Please design the clip that holds the lid on the long sides of a sealed underwater motor box. Measure from the seam and from the rim's outer face.

The lid's rim is 3 mm wide and its top is 6.5 mm above the seam; behind it the lid drops 2.5 mm. Below, the tub's flange has a ledge whose underside is 5.5 mm below the seam, 2.0 to 2.3 mm in from the face. Its outer side slopes up as a cam. Behind the ledge is a pocket that ends 3.4 mm in, with its roof 4.9 mm below the seam. Stops leave 29.1 mm along the rim.

Warm air inside can lift the lid with 51 N at each clip. The clip is hooked on the rim, swung home by hand, and must come off again for repair. It lives in chlorinated water up to 35 °C. We need 200,000 a year.

The clip has to span 12.0 mm from the rim's top to the ledge, give a little as it snaps, and then hold 51 N without creeping open. I mould it in acetal, which is springy and slides well over the cam.

It is a C-section 28.5 mm wide with a 3.3 mm back, 0.5 mm clear of the rim. The upper jaw hooks 0.8 mm down behind the rim and acts as the pivot. The lower jaw carries a 0.4 mm barb that rises behind the ledge. Two notches, 6.2 mm wide, part this jaw into three fingers of 5.4 mm, which give more easily than a full-width jaw.

The weakest section is the back beside the notches, 16.1 mm of width in all. With a lever of 4.3 mm, 51 N gives about 9 MPa there once all three fingers share it. But the draft leaves the outer two about 0.1 mm lower, so the middle one bears first. At worst it carries all 51 N on its own 5.4 mm, at about 25 MPa. That is less than half of acetal's yield stress of some 60 MPa, and if the middle finger creeps by that 0.1 mm, the outer two take up their share and stop it from opening further. The inside corners are rounded, 0.6 mm above and 1.2 mm below. The profile drafts both ways from its middle, and the notches taper so that a slide can leave downward.

The part in FreeCAD (millimetres):

```python
"""Side clip."""

import math
import FreeCAD as App
import Part
from FreeCAD import Vector

SIDES = (1, -1)
FLANGE_T = 4
RIM_W, RIM_H = 3, 6.5
SIDE_CLIP_W = 28.5
SIDE_CLIP_GAP = 0.5
SIDE_CLIP_NOSE = 4
CLIP_T, CLIP_JAW, CLIP_HOOK, CLIP_NOTCH_W, CLIP_DRAFT = 3.3, 4, 0.8, 6.2, 0.55
CLIP_ROOT_TOP = 0.6
CLIP_ROOT_LOW = 1.2
LEDGE_W, LEDGE_H, CLIP_BARB, CLIP_FINGER, CLIP_RAMP = 2.3, 1.5, 0.4, 3.25, 12
SIDE_NOTCHES = [(s * (SIDE_CLIP_W + CLIP_NOTCH_W) / 6, CLIP_NOTCH_W) for s in SIDES]


def lean(height, draft):
    return height * math.tan(math.radians(draft))


def block(x0, x1, y0, y1, z0, z1, draft=1):
    """A block of these sizes at y0, that narrows toward y1."""
    d = lean(y1 - y0, draft)
    return Part.makeWedge(x0, y0, z0, z0 + d, x0 + d, x1, y1, z1, z1 - d, x1 - d)


def profile(outline, radii, inset, z):
    """The counterclockwise outline at height z, moved inward by inset, with its corners rounded about fixed centres."""
    points = [Vector(x, y, 0) for x, y in outline]
    ends, arcs = [], []
    for i, corner in enumerate(points):
        u = (corner - points[i - 1]).normalize()
        v = (points[(i + 1) % len(points)] - corner).normalize()
        n1, n2 = Vector(-u.y, u.x, 0), Vector(-v.y, v.x, 0)
        p = corner + (n1 + n2) * (inset / (1 + n1.dot(n2))) + Vector(0, 0, z)
        radius = radii.get(outline[i], 0)
        if radius:
            radius += -inset if u.cross(v).z > 0 else inset
            half = u.getAngle(v) / 2
            reach = radius * math.tan(half)
            start, end = p - u * reach, p + v * reach
            middle = p + (v - u).normalize() * (radius / math.cos(half) - radius)
            arcs.append(Part.Arc(start, middle, end).toShape())
            ends.append((start, end))
        else:
            arcs.append(None)
            ends.append((p, p))
    edges = []
    for i, arc in enumerate(arcs):
        if arc:
            edges.append(arc)
        edges.append(Part.LineSegment(ends[i][1], ends[(i + 1) % len(ends)][0]).toShape())
    return Part.Wire(edges)


def clip_notches(notches, gap):
    """The notches that part a clip's lower jaw into fingers."""
    low = -FLANGE_T - LEDGE_H
    return [block(-2 * RIM_W, gap + CLIP_T + 2, low - CLIP_JAW - 1, low + CLIP_HOOK + 0.1, z - w / 2, z + w / 2) for z, w in notches]


def clip(width, gap, nose, notches):
    """x points away from the rim's outer face, y up from the seam, z along the rim."""
    top, low, back, hook = RIM_H, -FLANGE_T - LEDGE_H, gap + CLIP_T, CLIP_HOOK
    crest, barb = -LEDGE_W - 0.4, low + CLIP_BARB
    outline = [(back, low - CLIP_JAW), (back, top + CLIP_JAW + 0.3), (-RIM_W - 1.7, top + nose), (-RIM_W - 1.7, top + 0.4), (-RIM_W - 0.6, top - hook), (-RIM_W - 0.1, top - hook), (-RIM_W, top),
               (gap, top), (gap, low), (-LEDGE_W, low), (-LEDGE_W - 0.1, barb), (crest, barb), (-CLIP_FINGER, barb - lean(CLIP_FINGER + crest, CLIP_RAMP)), (-CLIP_FINGER, low - CLIP_JAW + 1.5)]
    radii = {outline[0]: 0.8, outline[1]: 3, outline[2]: 1.2, (gap, top): CLIP_ROOT_TOP, (gap, low): CLIP_ROOT_LOW}
    middle = profile(outline, radii, 0, 0)
    end = profile(outline, radii, lean(width / 2, CLIP_DRAFT), width / 2)
    half = Part.makeLoft([middle, end], True, True)
    part = half.fuse(half.mirror(Vector(0, 0, 0), Vector(0, 0, 1))).removeSplitter()
    return part.cut(clip_notches(notches, gap)).removeSplitter()


result = clip(SIDE_CLIP_W, SIDE_CLIP_GAP, SIDE_CLIP_NOSE, SIDE_NOTCHES)
Part.show(result)
```
